Design the outer wall of the return pan on a vibratory bowl that feeds cups 28 mm across and 16 mm high. Heights count from the bowl's underside, angles clockwise from above.

The wall leaves the bowl's 250 mm radius at a tangent at 0°. From 65° it runs at 344 mm inside radius to the outlet at 258°. The pan's floor lies 30 to 32 mm high and ends at 225°. A ledge carrying the cups lies 176 to 179 mm high and follows the wall all the way. A slanted plate meets the wall at 195°.

Rejected cups tumble in the pan. Past 225° there is no pan, and cups only need to be kept on the ledge. The operator must be able to free a jam with a 10 mm pick through the first, straight stretch. Everything swings ±0.09° at 60 Hz. One a year.

Cups rub along this wall all day and it is welded to its neighbours, so I choose 2 mm stainless 304, cut flat and then rolled. Rolling wants plain curves. The plan is a 153 mm straight, a knee of 173 mm radius, a 5 mm flat and one long arc of 344 mm radius.

Over the pan the wall is 198 mm high. It starts level with the floor's underside, for the weld, and ends 49 mm above the ledge, so tumbling cups stay in.

Beyond the pan that height would only be vibrating weight. There the wall shrinks to a 32 mm strip, from 168 to 200 mm. It still stands 21 mm above the ledge, more than a cup's height.

The pick hole is 14 mm across and lies in the straight, 7.6 mm clear of the knee, so rolling doesn't distort it. Its centre is 46 mm high, 14 mm above the pan's floor. A cup there reaches up 16 mm upright and 28 mm on its side, so a level pick meets either. A hole 100 mm higher would miss a jam. The pick can tilt by only 37° in the hole, so straight in it would drop 31 mm before it met the bowl, 41 mm away, with its axis still 55 mm above the highest cup. The hole's lower edge is 7 mm above the floor, which leaves room for the weld, and no cup fits through 14 mm. The long curved edges are broken by 0.3 mm for the operator's hands.

CAD program (build123d, mm):

```python
"""Large pan wall."""

from math import acos, atan2, cos, degrees, hypot, radians, sin
from types import SimpleNamespace as Sizes
from build123d import *

UP = (0, 0, 1)
RIGHT = (1, 0, 0)
LEFT = (-1, 0, 0)
BACK = (0, 1, 0)
CUT = Mode.SUBTRACT
WELD_GAP = 0.1
EDGE_BREAK = 0.3  # on the long cut edges that a hand meets; other cut and sawn edges are dressed by hand and drawn sharp
CUP_D = 28
PLUG_D = 16
TABLE_H = 800
DIAL_X = 1210
DIAL_Y = 495
NESTS = 8
NEST_R = 200
STEP = 360 / NESTS
PRESS_AT = 5
LOAD_AT = PRESS_AT + 5 * STEP
REACH = Sizes(stroke=100, bore=20, height=34, length=160, fixing=(50, 100), tapped=(12, 76))
LOADER = Sizes(stroke=125, bore=20, height=34, length=185, fixing=(50, 100), tapped=(135, 170))
ESCAPE = Sizes(stroke=25, bore=16, height=30, length=85, fixing=(30, 58), tapped=(12, 76))
PICK_R = NEST_R + REACH.stroke
LOAD_R = NEST_R + LOADER.stroke - 8
PICK_Y = PICK_R * sin(radians(STEP))
INLINE_Y = PICK_Y + ESCAPE.stroke
TRACK_T = 3
RISER_T = 20
PAN_TURN = 65
PAN_FLAT = 5
PAN_HOLE, PAN_HOLE_D = (-138, 46), 14  # for a pick into the pan, clear of the rolled knee and level with cups on the pan's floor
LARGE = Sizes(
    drum_d=440, drum_h=85, riser_d=530, mount_r=190, mount_d=50, mount_h=20, mount_m=8, base_d=460, base_t=50, skirt=15,
    room=180, pack_r=170, leaves=2, leaf_l=180, leaf_w=33, leaf_t=6, clamp=25, clamp_t=8, spacer_t=2, bolt_m=12, bolt_l=40,
    block_w=70, block_h=30, block_back=25, block_m=8, magnet_w=130, magnet_h=110, magnet_foot=10, stud_m=10, stud_l=90, gap=0.7, armature_t=20,
    carrier_d=510, carrier_t=25, centre_m=16, hub_d=160, seat_d=130, cone_h=30, wall_r=250, wall_t=2, wall_h=280,
    track_w=40, pitch=64, turns=2.75, pan_r=344, pan_z=30, pan_top=228, pan_end=225, outlet=258, swing=0.09,
    window_h=30, return_h=36, ledge=10, tooth=21, tooth_w=5, tooth_pitch=20, lane=CUP_D + 3, fence_h=12, pull=400,
)
SMALL = Sizes(
    drum_d=240, drum_h=110, riser_d=290, mount_r=85, mount_d=30, mount_h=30, mount_m=6, base_d=225, base_t=60, skirt=32,
    room=130, pack_r=78, leaves=1, leaf_l=130, leaf_w=22, leaf_t=3, clamp=17, clamp_t=6, spacer_t=0, bolt_m=8, bolt_l=20,
    block_w=30, block_h=22, block_back=20, block_m=5, magnet_w=74, magnet_h=80, magnet_foot=6, stud_m=6, stud_l=65, gap=0.5, armature_t=12,
    carrier_d=240, carrier_t=12, centre_m=10, hub_d=70, seat_d=50, cone_h=17, wall_r=120, wall_t=1.5, wall_h=88,
    track_w=20, pitch=29, turns=2, pan_r=166, pan_z=20, pan_top=80, pan_end=160, outlet=195, swing=0.19,
    window_h=18, return_h=18, ledge=6, tooth=12, tooth_w=3, tooth_pitch=11, lane=PLUG_D + 1.6, fence_h=8, pull=105,
)
for f in (LARGE, SMALL):
    f.base_z = f.drum_h + RISER_T + f.mount_h
    f.base_top = f.base_z + f.base_t
    f.carrier_z = f.base_top + f.room
    f.bowl_z = f.carrier_z + f.carrier_t
    f.magnet_z = f.carrier_z - f.armature_t - f.gap - f.magnet_h
    f.pack_t = f.leaves * f.leaf_t + f.spacer_t
    f.rise = f.pitch * f.turns
    f.floor_r = f.wall_r - f.wall_t - WELD_GAP
    f.spiral_r = f.floor_r - f.track_w / 2
    f.spiral_start = 360 * f.turns + 0.1
    f.outlet_z = f.bowl_z + f.rise + TRACK_T
    f.outlet_r = f.pan_r - f.lane / 2
LARGE_X, LARGE_Y, SMALL_X = 305, 540, 270  # SMALL_X counts along the press station
LOAD_DX, LOAD_DY = DIAL_X + LOAD_R * cos(radians(LOAD_AT)) - LARGE_X, DIAL_Y + LOAD_R * sin(radians(LOAD_AT)) - LARGE_Y
LARGE_OUTLET_AT = degrees(atan2(LOAD_DY, LOAD_DX) + acos(LARGE.outlet_r / hypot(LOAD_DX, LOAD_DY)))


def polar(radius, angle):
    return (radius * cos(radians(angle)), radius * sin(radians(angle)))


def seats(points, way=UP):
    """A place at each point, with its z along way."""
    return [Location(Plane(p, x_dir=BACK if abs(way[0]) == 1 else RIGHT if way[0] == 0 else UP, z_dir=way)) for p in points]


def turned(profile, start=0, arc=360, mode=Mode.ADD):
    """A profile of (radius, z) revolved about z."""
    with BuildSketch(Plane.XZ.rotated((0, 0, start))) as half:
        Polygon(*profile, align=None)
    revolve(half.sketch, Axis.Z, arc, mode=mode)


def hoop(radii, zs, start=0, arc=360, mode=Mode.ADD):
    turned([(radii[0], zs[0]), (radii[1], zs[0]), (radii[1], zs[1]), (radii[0], zs[1])], start, arc, mode)


def holes(points, way, d, depth):
    """Holes into the face that looks along way."""
    with Locations(*seats(points, way)):
        Cylinder(d / 2, depth, align=(Align.CENTER, Align.CENTER, Align.MAX), mode=CUT)


def break_edges(edges, size):
    """With a size of 0 the piece stays as the laser leaves it."""
    if size:
        chamfer(edges, size)


def pan_knee(f):
    """The length of the pan wall's straight, and the radius of the knee that follows it."""
    turn = radians(PAN_TURN)
    knee_r = (f.wall_r - f.pan_r * cos(turn) - PAN_FLAT * sin(turn)) / (1 - cos(turn))
    return (f.pan_r - knee_r) * sin(turn) - PAN_FLAT * cos(turn), knee_r


def pan_line(f, out, end):
    """The return pan's wall in plan, moved outward by out: off the bowl at a tangent, round a knee, and on about the axis."""
    straight, knee_r = pan_knee(f)
    joint = Vector(polar(f.pan_r + out, -PAN_TURN))
    knee = joint + Vector(polar(PAN_FLAT, 90 - PAN_TURN))
    Line((f.wall_r + out, 0), (f.wall_r + out, -straight))
    RadiusArc((f.wall_r + out, -straight), knee, knee_r + out)
    Line(knee, joint)
    ThreePointArc(joint, polar(f.pan_r + out, -(PAN_TURN + end) / 2), polar(f.pan_r + out, -end))
    return (f.wall_r + out, 0), polar(f.pan_r + out, -end)


def pan_band(f, sides, zs):
    with BuildSketch(Plane.XY.offset(zs[0])) as plan:
        with BuildLine():
            for ends in zip(pan_line(f, sides[0], f.outlet), pan_line(f, sides[1], f.outlet)):
                Line(*ends)
        make_face()
    extrude(plan.sketch, zs[1] - zs[0], dir=UP)


def station(angle):
    """On the table's top under the dial's centre, with x through a station."""
    return Pos(DIAL_X, DIAL_Y, TABLE_H) * Rot(Z=angle)


DIAL = station(PRESS_AT)
LARGE.drive, SMALL.drive = Pos(LARGE_X, LARGE_Y, TABLE_H) * Rot(Z=LARGE_OUTLET_AT), DIAL * Pos(SMALL_X, INLINE_Y + SMALL.outlet_r) * Rot(Z=-90)
edge = EDGE_BREAK
f = LARGE
edge = edge

beyond, around = f.outlet - f.pan_end, (f.pan_r - 5, f.pan_r + 5)
with BuildPart() as part:
    pan_band(f, (0, f.wall_t), (f.pan_z, f.pan_top))
    hoop(around, (0, f.rise - 8), -f.outlet - 1, beyond, CUT)
    hoop(around, (f.rise + 0.8 * f.window_h, f.wall_h), -f.outlet - 1, beyond, CUT)
    break_edges(part.edges().filter_by(GeomType.CIRCLE), edge)
    if f is LARGE:
        holes([(f.wall_r, *PAN_HOLE)], LEFT, PAN_HOLE_D, f.wall_t)

result = part.part
```
